Sixty reducers a year for transfer carts each need this gear wheel, which is driven by a 19-tooth pinion of module 2.5 at a centre distance of 120 mm. It sits on a 36 mm shaft with a 10 x 8 x 32 mm key. From the case's joint plane, the pinion's teeth run from -48 to -8 mm. A ball bearing's inner ring stands at -52 mm, inside an outer ring of about 61 mm bore, and the shaft's shoulder is at -4 mm. The axle, 80 mm thick, passes 141 mm away, and a 110 mm hub on it begins at -6 mm. Torque is 157 N m, with peaks of about 310 N m, at 90 rpm in oil.

The centre distance gives 96 teeth in all, so the wheel has 77 and measures 197.5 mm over its tips. That passes the 80 mm axle with 2.25 mm to spare.

The teeth are 36 mm wide, from -46 to -10 mm. They stay within the pinion's width and 4 mm clear of the hub on the axle. At peak they carry 310/0.096 = 3.2 kN, or 90 N a millimetre of width.

Hubs on both sides fill the space between bearing and shoulder, so the wheel is held without a spacer. The bearing-side hub is 54 mm across and touches only the inner ring. The other is 60 mm. The disc between hub and teeth stays solid, which saves machining.

The steel is 16MnCr5. The blank is turned, broached and hobbed, then case-hardened, and the bore is ground last to remove the distortion.

The model, in CadQuery:

```python
"""Second wheel."""

import math
import cadquery as cq

KEYWAYS = {6: (6, 3.5, 2.8), 8: (7, 4, 3.3), 10: (8, 5, 3.3), 18: (11, 7, 4.4), 20: (12, 7.5, 4.9), 22: (14, 9, 5.4)}  # DIN 6885, by width: height, depth in shaft and hub
GEAR_KEY = (10, 32)
STAGES = [(1.5, 29, 115), (2.5, 19, 77), (3, 17, 77)]  # module, pinion's and wheel's teeth
PINION_FACES = [(26, 52), (-48, -8), (-4, 48)]
WHEEL_FACES = [(28, 48), (-46, -10), (0, 46)]
BACKLASH = 0.12
GEAR_SEAT = 36
CASE_ROOM = 52
PAD_Z = 80


def polar(radius, angle):
    return radius * math.cos(math.radians(angle)), radius * math.sin(math.radians(angle))


def hub_keyway(d, key):
    """A hub's keyway, on its +X side."""
    return cq.Workplane("XY").box(d / 2 + KEYWAYS[key[0]][2], key[0], 2 * PAD_Z, centered=(False, True, True))


def tooth_gaps(m, teeth, faces):
    """The gaps of a 20 degree involute gear; a tooth points along +X."""
    pitch, pressure = m * teeth / 2, math.radians(20)
    base, root, tip = pitch * math.cos(pressure), pitch - 1.25 * m, pitch + 1.1 * m

    def involute(a):
        return math.tan(a) - a

    def half_gap(r):
        return math.degrees((math.pi * m + 2 * BACKLASH) / (4 * pitch) - involute(pressure) + involute(math.acos(base / r)))

    flank = [(r, half_gap(r)) for r in (root + (tip - root) * share for share in (0, 0.15, 0.4, 0.7, 1))]
    right = [polar(r, -angle) for r, angle in flank]
    left = [polar(r, angle) for r, angle in flank]
    gap = (
        cq.Workplane("XY", origin=(0, 0, faces[0]))
        .spline(right[::-1])
        .threePointArc((root, 0), left[0])
        .spline(left[1:], includeCurrent=True)
        .close()
        .extrude(faces[1] - faces[0])
        .val()
    )
    return cq.Workplane("XY").polarArray(0, 180 / teeth, 360, teeth).eachpoint(lambda loc: gap.moved(loc))


def tip_d(stage, wheel):
    return STAGES[stage][0] * (STAGES[stage][1 + wheel] + 2)


def gear_blank(stage, bore, low_hub, high_hub):
    """A wheel with a hub (diameter, end) on each side."""
    low, high = WHEEL_FACES[stage]
    return (
        cq.Workplane("XY", origin=(0, 0, low))
        .circle(tip_d(stage, 1) / 2)
        .extrude(high - low)
        .faces("<Z").workplane()
        .circle(low_hub[0] / 2)
        .extrude(low - low_hub[1])
        .faces(">Z").workplane()
        .circle(high_hub[0] / 2)
        .extrude(high_hub[1] - high)
        .faces("<Z or >Z").edges().chamfer(0.5)
        .edges(cq.selectors.RadiusNthSelector(-1)).chamfer(0.5)
        .faces(">Z").workplane()
        .hole(bore)
        .edges(cq.selectors.RadiusNthSelector(0)).chamfer(0.8)
    )


SECOND_WHEEL = gear_blank(1, GEAR_SEAT, (54, -CASE_ROOM), (60, PINION_FACES[2][0]))

result = (
    SECOND_WHEEL
    .cut(hub_keyway(GEAR_SEAT, GEAR_KEY))
    .cut(tooth_gaps(*STAGES[1][::2], WHEEL_FACES[1]))
)
```
